A garden light's arm turns 270 degrees by hand on a fixed hollow pin, with the dead quarter at the back. Measured outward from the post's axis, an M10 x 1 nut clamps the pin to a bracket at 17.2 to 21.2 mm, whose 10.2 mm hole has a flat 4.3 mm behind centre; an M10 x 1 hub grips it at 27.5 to 32.5, a collar bored 10.05 mm turns on it up to 42 and bears there, a 12.2 mm steel bore turns beyond, and a ring presses on its end at 51.3 with 430 N. A 4 mm stop screw at 48.6 reaches to 4 mm from centre, leads in a 4.5 mm sleeving pass through to a rubber boot (5.4 mm mouth, 2 mm deep, then a 6.8 mm hollow), and a hand gives 9.6 N m of bending at 32.5 and 4.7 N m of twist, outdoors; 8,000 a year.

The pin rubs dry on stainless steel, so I turn it from hard phosphor bronze, which does not seize on it. A 5 mm bore passes the leads. At the thread's root, 8.8 mm across, 9.6 N m gives about 160 MPa, so the bar must be hard-drawn.

The head is 12.15 mm across and starts at 42 mm, where its shoulder meets the collar. A track 7.5 mm across is milled round it from 46.2 mm and leaves one lug at the back. The stop screw meets the lug's two faces 270 degrees apart, with about 0.9 kN at full twist. The lug ends 0.3 mm short of the pin's end, so the ring rubs only on the plain face.

A flat 4.2 mm from centre fits the bracket's hole and keeps the pin from turning. The inner end is a 6.2 mm nose with a 6.8 mm barb, which the boot hooks behind.

The part in FreeCAD (millimetres):

```python
"""Spigot. Origin on the post's axis; +x is the middle of the swivel."""

from math import radians, sin
import FreeCAD as App
import Part
from FreeCAD import Vector

FIT = 0.05
ARM_D = 16
SEAM_CHAMFER = 0.5
EDGE_BREAK = 0.2
TAIL_D = 10
TAIL_END = 12.5
TAIL_FLAT, TAIL_FLAT_L = 4.2, 11  # from the axis, length
THREAD_CHAMFER = 0.6
WIRE_WAY, NOSE_D, NOSE_L, BARB_D, BARB_L = 5, 6.2, 4, 6.8, 1.5  # bore for the leads, and the boots' seats
PIVOT = 62.5
SLEEVE_BORE = 12.2
PAD_T = 2.5
PAD_FRONT = 4.7
SPRINGS = 4
SPRING_FITTED = 0.75
SHIM_T = 1
SWIVEL = 270
JOURNAL_D, JOURNAL_START = SLEEVE_BORE - FIT, 42  # the spigot's head
JOURNAL_END = PIVOT - PAD_FRONT - PAD_T - SPRINGS * SPRING_FITTED - SHIM_T
STOP_D = 4
TRACK_D, TRACK_START, TRACK_END_R, LUG_DROP = 7.5, 46.2, 1, 0.3  # its track in the spigot's head, which leaves a lug


def turn(points):
    """A solid turned about z from its (radius, z) outline."""
    outline = [Vector(r, 0, z) for r, z in points]
    face = Part.Face(Part.makePolygon(outline + outline[:1]))
    return face.revolve(Vector(0, 0, 0), Vector(0, 0, 1), 360)


def make_nose():
    """The barbed end of a thread, which a boot grips."""
    return turn([
        (0, 0),
        (NOSE_D / 2, 0),
        (NOSE_D / 2, NOSE_L - BARB_L),
        (BARB_D / 2, NOSE_L - BARB_L),
        (NOSE_D / 2, NOSE_L),
        (0, NOSE_L),
    ])


lug_top = JOURNAL_END - LUG_DROP
spigot = turn([
    (0, TAIL_END),
    (TAIL_D / 2 - THREAD_CHAMFER, TAIL_END),
    (TAIL_D / 2, TAIL_END + THREAD_CHAMFER),
    (TAIL_D / 2, JOURNAL_START),
    (JOURNAL_D / 2, JOURNAL_START),
    (JOURNAL_D / 2, lug_top - EDGE_BREAK),
    (JOURNAL_D / 2 - EDGE_BREAK, lug_top),
    (TRACK_D / 2, lug_top),
    (TRACK_D / 2, JOURNAL_END),
    (0, JOURNAL_END),
])
nose = make_nose()
nose.rotate(Vector(0, 0, 0), Vector(1, 0, 0), 180)
nose.translate(Vector(0, 0, TAIL_END))
bore = Part.makeCylinder(WIRE_WAY / 2, JOURNAL_END, Vector(0, 0, 0))
seam = Part.makeCone(
    WIRE_WAY / 2, WIRE_WAY / 2 + SEAM_CHAMFER, SEAM_CHAMFER,
    Vector(0, 0, JOURNAL_END - SEAM_CHAMFER),
)
spigot = spigot.fuse(nose).cut(bore).cut(seam)

# the lug's square corner
lug = Part.makeBox(ARM_D, ARM_D, ARM_D)
lug.rotate(Vector(0, 0, 0), Vector(0, 0, 1), SWIVEL / 2)
lug.translate(Vector(-STOP_D / 2 / sin(radians(SWIVEL / 2)), 0, TRACK_START))

track_base = Vector(0, 0, TRACK_START)
track = (
    Part.makeCylinder(ARM_D / 2, ARM_D, track_base)
    .cut(Part.makeCylinder(TRACK_D / 2, ARM_D, track_base))
    .cut(lug)
)
# upright edges where the lug meets the inner wall
track_ends = [
    e for e in track.Edges
    if e.BoundBox.ZLength > ARM_D / 2 and -TRACK_D / 2 < e.CenterOfMass.x < 0
]
track = track.makeFillet(TRACK_END_R, track_ends)

flat = Part.makeBox(
    TAIL_D, TAIL_D, TAIL_FLAT_L,
    Vector(-TAIL_FLAT - TAIL_D, -TAIL_D / 2, TAIL_END),
)

result = spigot.cut(track).cut(flat).removeSplitter()
Part.show(result)
```
